Joins one end of a mill's sliding table to two linear guide blocks; 1,200 a year. Heights are from the rail's centre line, lengths from the bracket's middle. The blocks are 20 mm wide, with centres at ±22 mm, and each has four M3 threads, 3 mm deep, 15 mm apart in height and 10 mm along; their sides must line up. The table's end, 80 mm long and 20 mm thick, starts 5 mm up and stands 3.5 mm inboard of the blocks' faces, with M5 threads at ±30 mm, 15 mm up. Clamp nuts slide into the table's upper slots from this end, so the part itself may not rise above 18.9 mm. Outboard, a frame member stands 9.5 mm beyond the blocks' faces. The load is 50 N down. The table needs 100 mm of travel between end plates 200 mm apart, and must stop against them with up to 175 N.

Screws alone wouldn't line up two blocks or carry the table squarely, so the bracket has a shoulder for each. A lip 1.5 mm proud runs under the blocks, which are pushed against it while they are screwed on. On the other face a 2.5 mm ledge carries the table, so its M5 screws only clamp.

Steps on both faces mean milling, from 6061. The web between blocks and table is 3.5 mm, and 6 mm below the ledge. The M3 × 4 screws sit on 1.2 mm floors, which puts 2.8 mm into the blocks' 3 mm threads. Their counterbores are 6.5 mm for 5.7 mm heads, so the screws float and the lip decides.

The bracket is 100 mm long: between plates 200 mm apart that gives the travel, and its ends are the stops. Its top is at 18.8 mm, just under the slots' floors, so clamp nuts slide in over it. At the two outer slots they must be lifted slightly to pass the M5 heads, which reach 19.75 mm.

CAD program (build123d, mm):

```python
"""Table bracket. Joins one end of the table to two rail blocks; z = 0 lies on the blocks. A lip lines the blocks up, and the table stands on a ledge."""

from build123d import *

CLEAR = {3: 3.4, 4: 4.5, 5: 5.5}
CELL = 20
SLOT_DEPTH = 6.1
BASE_W, BASE_L, END_H = 200, 200, 50
FOOT_H = 9
BASE_TOP = FOOT_H + END_H
MEMBER_Z = BASE_TOP - CELL
RAIL_SEAT = 0.5
BLOCK_W = 20
BLOCK_TOP = 10
BLOCK_ACROSS = 15
SHORT_ALONG = 10
TABLE_W = 134
TABLE_TOP = 64
TABLE_Z = TABLE_TOP - CELL / 2
TABLE_CORE_Y = 1.5 * CELL  # the outer cores take the brackets' screws
Y_TRAVEL = 100
Y_BLOCK_Y = 22
BRACKET_T = (BASE_W - TABLE_W) / 2 - (CELL - RAIL_SEAT) - BLOCK_TOP  # milled, like the rail's seat and the table's end
BRACKET_EAR, BRACKET_R, BRACKET_ROOT_R = 76, 2, 4.5
BRACKET_L = BASE_L - Y_TRAVEL  # its ends stop the table at the end plates
BRACKET_LOW, BRACKET_STEP = 26, TABLE_TOP - CELL
BRACKET_TOP = TABLE_TOP - SLOT_DEPTH - 0.1  # under the slots' floors, so that clamp nuts slide in from both ends
BRACKET_LEDGE, BRACKET_LIP = 2.5, 1.5  # shoulders for the table and for the blocks' datum sides
BRACKET_SINK_D, BRACKET_FLOOR = 6.5, 1.2  # counterbores in which the blocks' screws float
SIDES = (-1, 1)


def grid(wide, high):
    return [(i * wide / 2, j * high / 2) for i in SIDES for j in SIDES]


def facing(origin, z_dir, x_dir=None):
    """A place whose z axis points along z_dir."""
    return Location(Plane(origin, x_dir=x_dir or ((0, 1, 0) if z_dir[0] else (1, 0, 0)), z_dir=z_dir))


BRACKET_BLOCK_HOLES = [(s * Y_BLOCK_Y + x, y) for s in SIDES for x, y in grid(SHORT_ALONG, BLOCK_ACROSS)]
BRACKET_TABLE_HOLES = [(s * TABLE_CORE_Y, TABLE_Z - MEMBER_Z) for s in SIDES]


def places(points, z, way=1):
    """Places on a face at height z that looks up (1) or down (-1)."""
    return Locations(*[facing((x, y, z), (0, 0, way)) for x, y in points])


def bracket_outline():
    low, step, top = (z - MEMBER_Z for z in (BRACKET_LOW, BRACKET_STEP, BRACKET_TOP))
    with BuildSketch() as s:
        with Locations((0, (low + step) / 2)):
            Rectangle(BRACKET_L, step - low)
        with Locations((0, (step + top) / 2)):
            Rectangle(BRACKET_EAR, top - step)
        fillet(s.vertices().filter_by(lambda v: abs(v.Y - step) < 0.01 and abs(v.X) < BRACKET_L / 2 - 1), BRACKET_ROOT_R)
        fillet(s.vertices().filter_by(lambda v: v.Y > top - 0.01 or abs(v.X) > BRACKET_L / 2 - 1), BRACKET_R)
    return s.sketch


inner = BRACKET_T + BRACKET_LEDGE
with BuildPart() as p:
    extrude(Plane.XY.offset(-BRACKET_LIP) * bracket_outline(), BRACKET_LIP + inner)
    with Locations((0, -BLOCK_W / 2, 0)):
        Box(BRACKET_L, 2 * CELL, BRACKET_LIP, align=(Align.CENTER, Align.MIN, Align.MAX), mode=Mode.SUBTRACT)
    with Locations((0, BRACKET_STEP - MEMBER_Z, inner)):
        Box(BRACKET_L, CELL, BRACKET_LEDGE, align=(Align.CENTER, Align.MIN, Align.MAX), mode=Mode.SUBTRACT)
    with places(BRACKET_TABLE_HOLES, BRACKET_T):
        Hole(CLEAR[5] / 2)
    with places(BRACKET_BLOCK_HOLES, inner):
        CounterBoreHole(CLEAR[3] / 2, BRACKET_SINK_D / 2, inner - BRACKET_FLOOR)

result = p.part
```
